Carries both jaw shafts of a pneumatic gripper, 300 a year. Datum: centre of the underside, z up.

- Shafts: 14.97 mm, along y, at x ±14.25, z 13. They turn 91°, greased. Each has a flat, 6 from its axis and 15 wide, where the other shaft's sector passes.
- Toothed sectors, tip radius 21.5: rims 14 wide at y -24.5 (right shaft) and y 24.5 (left). Their outer faces are recessed 5 deep, 31 across. They hang down into the body.
- Gears, radius 15.75, 11 wide, at y 0. All hubs are 24 across; the gears' reach out to y ±17 and the sectors' to y ±26.5.
- Hub pins, 8 mm, at y -12 and 11 on the right shaft, opposite on the left; they must be driven out from above.
- Jaw arms run on the head's sides, 70.15 apart. Crossbars sweep 25 from the shafts and pass at z 8.5 when flat.
- Body: M4 at (±43, ±8), 4 mm dowels at (±43, ±32).
- Sector load: 1.4 kN, 2.5 kN at rest.
- A thin cover closes the top.

A flange with a dome round both shafts has the same section all along, so I start from a 6061-T6 extrusion and hollow it from below. Both shaft bores are reamed in one set-up, and hard anodising makes them the bearings. A coat 0.03 thick closes a bore by 0.03, so they are reamed that much over 15 H7.

The short bearing matters most. A boss reaches into the sector's recess and makes it 8 long instead of 3. It takes about 89% of 1.4 kN on 8 x 15 mm, or 10 MPa, and 19 MPa at rest. The other bearing is 17.5 long, but open on one side where the other sector passes.

The dome's radius is 22, which leaves only 0.5 over the teeth, so the sector slots open right through it and the cover closes them. The flange is 7.6 thick, 0.9 below the passing crossbars, and its M4 heads are sunk.

Four 7 mm holes in the top stand over the hub pins. They admit a punch, and grease.

The part in CadQuery (millimetres):

```python
"""Head."""

import cadquery as cq

HEIGHT = 58
BORE_Y = 24.5
LEAD_IN = 0.3
M3 = dict(d=3, pitch=0.5, drill=2.5)
SHAFT_X, SHAFT_Z = 14.25, 71
WHEEL_W = 14
WHEEL_RECESS = 5
WHEEL_PIN_Y = 12
GEAR_PIN_Y = 11
FLANGE_L, HEAD_W, FLANGE_T, FLANGE_EDGE, FLANGE_CORNER = 100, 70, 7.6, 0.5, 1
DOME_R = 22
AXLE_H = SHAFT_Z - HEIGHT
SHAFT_BORE = 15  # H7 in the eyes, the hubs and the head's greased bearings
FLANGE_HOLE_X, FLANGE_SCREW_Y, FLANGE_DOWEL_Y = 43, 8, 32
FLANGE_HOLE, FLANGE_CBORE_D, FLANGE_CBORE_DEPTH = 4.3, 7.5, 4.3
DOWEL_SEAT_D = 3.99
ROOM_X, ROOM_Y, ROOM_DEPTH, ROOM_R = 29.5, 17.5, 26, 4.5  # room for the four hubs
GEAR_ROOF_X, GEAR_ROOF_W, GEAR_ROOF_DEPTH = 26, 13, 29.3  # over the gear wheels' teeth
GEAR_END_X, GEAR_END_W, GEAR_END_DEPTH = 31, 16, 23  # beside them
SIDE_CLEAR = 0.5  # between a wheel's faces and the head
SLOT_IN_X, SLOT_OUT_X, SLOT_OPEN_X, SLOT_DEPTH, SLOT_R = -9, 34.5, 27, 19, 2.7  # slot for each driving wheel's rim
SLOT_FOOT_X, SLOT_FOOT_R = 28, 1.7  # its outer end in the flange
BOSS = 10  # from a shaft's axis to the sides and underside of the boss that makes its outer bearing 8 long
PUNCH_D = 7  # over each hub's pin, under the cover: for driving it out, and for greasing
COVER_SCREW_Y = 12.5
CORNERS = [(1, 1), (1, -1), (-1, -1), (-1, 1)]
FLANGE_SCREWS = [(i * FLANGE_HOLE_X, j * FLANGE_SCREW_Y) for i, j in CORNERS]
FLANGE_DOWELS = [(i * FLANGE_HOLE_X, j * FLANGE_DOWEL_Y) for i, j in CORNERS]
COVER_SCREWS = [(0, side * COVER_SCREW_Y) for side in (-1, 1)]
HUB_ROOM = (-ROOM_X, ROOM_X, -ROOM_Y, ROOM_Y, ROOM_R, ROOM_DEPTH)
GEAR_ROOF = (-GEAR_ROOF_X, GEAR_ROOF_X, -GEAR_ROOF_W / 2, GEAR_ROOF_W / 2, ROOM_R, GEAR_ROOF_DEPTH)
GEAR_ENDS = (-GEAR_END_X, GEAR_END_X, -GEAR_END_W / 2, GEAR_END_W / 2, ROOM_R, GEAR_END_DEPTH)
SLOT_Y0, SLOT_Y1 = -BORE_Y - WHEEL_W / 2 - SIDE_CLEAR, -BORE_Y + WHEEL_W / 2 + SIDE_CLEAR
WEB_ROOM = (2 * SHAFT_X - ROOM_X, ROOM_X, SLOT_Y0 + WHEEL_RECESS, 2 * ROOM_R - ROOM_Y, ROOM_R, ROOM_DEPTH)
SLOT_INNER = (SLOT_IN_X, SHAFT_X - BOSS, SLOT_Y0, SLOT_R - ROOM_Y, SLOT_R, SLOT_DEPTH)
SLOT_OUTER = (SHAFT_X + BOSS, SLOT_OUT_X, SLOT_Y0, SLOT_Y1, SLOT_R, SLOT_DEPTH)
SLOT_FOOT = (SLOT_FOOT_X, SHAFT_X + DOME_R, SLOT_Y0, SLOT_Y1, SLOT_FOOT_R, FLANGE_T)
SLOT_UNDER = (SLOT_IN_X, SLOT_OUT_X, SLOT_Y0, SLOT_Y1, SLOT_R, AXLE_H - BOSS)
PUNCH_HOLES = [(side * SHAFT_X, side * y) for side in (1, -1) for y in (-WHEEL_PIN_Y, GEAR_PIN_Y)]


def through_hole(d, length, lead=LEAD_IN):
    """A through hole along z, centred, with a lead-in at each end."""
    r, h = d / 2, length / 2
    points = [(0, h), (r + lead, h), (r, h - lead), (r, lead - h), (r + lead, -h), (0, -h)]
    return cq.Workplane("XZ").polyline(points).close().revolve(360, (0, 0, 0), (0, 1, 0))


def pocket(x0, x1, y0, y1, r, depth):
    """A pocket with rounded corners, from z = 0 up."""
    return (
        cq.Workplane("XY", origin=(x0, y0, 0))
        .box(x1 - x0, y1 - y0, depth, centered=False)
        .edges("|Z")
        .fillet(r)
    )


bearing = through_hole(SHAFT_BORE, HEAD_W).rotate((0, 0, 0), (1, 0, 0), 90)
dowel = through_hole(DOWEL_SEAT_D, FLANGE_T)
flange_top = cq.Workplane("XY", origin=(0, 0, FLANGE_T))
top = cq.Workplane("XY", origin=(0, 0, AXLE_H + DOME_R))

crown = (
    cq.Workplane("XY")
    .box(2 * (SHAFT_X + DOME_R), HEAD_W, AXLE_H + DOME_R, centered=(True, True, False))
    .edges("|Y and >Z")
    .fillet(DOME_R)
)
corners = (
    cq.Workplane("XY")
    .rarray(FLANGE_L, HEAD_W, 2, 2)
    .polygon(4, 2 * FLANGE_CORNER)
    .extrude(FLANGE_T)
)
head = (
    cq.Workplane("XY")
    .box(FLANGE_L, HEAD_W, FLANGE_T, centered=(True, True, False))
    .edges("|Y and >Z")
    .chamfer(FLANGE_EDGE)
    .cut(corners)
    .union(crown)
)

# Each shaft runs in 8 mm beside its driving wheel and in 17.5 mm at its other end
for x in (SHAFT_X, -SHAFT_X):
    head = head.cut(bearing.translate((x, 0, AXLE_H)))

# The gear room, open to the housing
for room in (HUB_ROOM, GEAR_ROOF, GEAR_ENDS):
    head = head.cut(pocket(*room))
for room in (WEB_ROOM, SLOT_UNDER, SLOT_INNER, SLOT_OUTER, SLOT_FOOT):
    for angle in (0, 180):
        head = head.cut(pocket(*room).rotate((0, 0, 0), (0, 0, 1), angle))

# Each wheel's slot opens through the dome, so that the teeth sweep close under the cover
opening = pocket(SLOT_OPEN_X, FLANGE_L / 2, SLOT_Y0, SLOT_Y1, ROOM_R, AXLE_H + DOME_R).translate((0, 0, FLANGE_T))
for angle in (0, 180):
    head = head.cut(opening.rotate((0, 0, 0), (0, 0, 1), angle))

head = (
    head.copyWorkplane(flange_top)
    .pushPoints(FLANGE_SCREWS)
    .cboreHole(FLANGE_HOLE, FLANGE_CBORE_D, FLANGE_CBORE_DEPTH, FLANGE_T)
)
for x, y in FLANGE_DOWELS:
    head = head.cut(dowel.translate((x, y, FLANGE_T / 2)))
head = head.copyWorkplane(top).pushPoints(PUNCH_HOLES).hole(PUNCH_D)
head = head.copyWorkplane(top).pushPoints(COVER_SCREWS).cskHole(M3["d"], M3["d"] + 2 * LEAD_IN, 90)

result = head
```
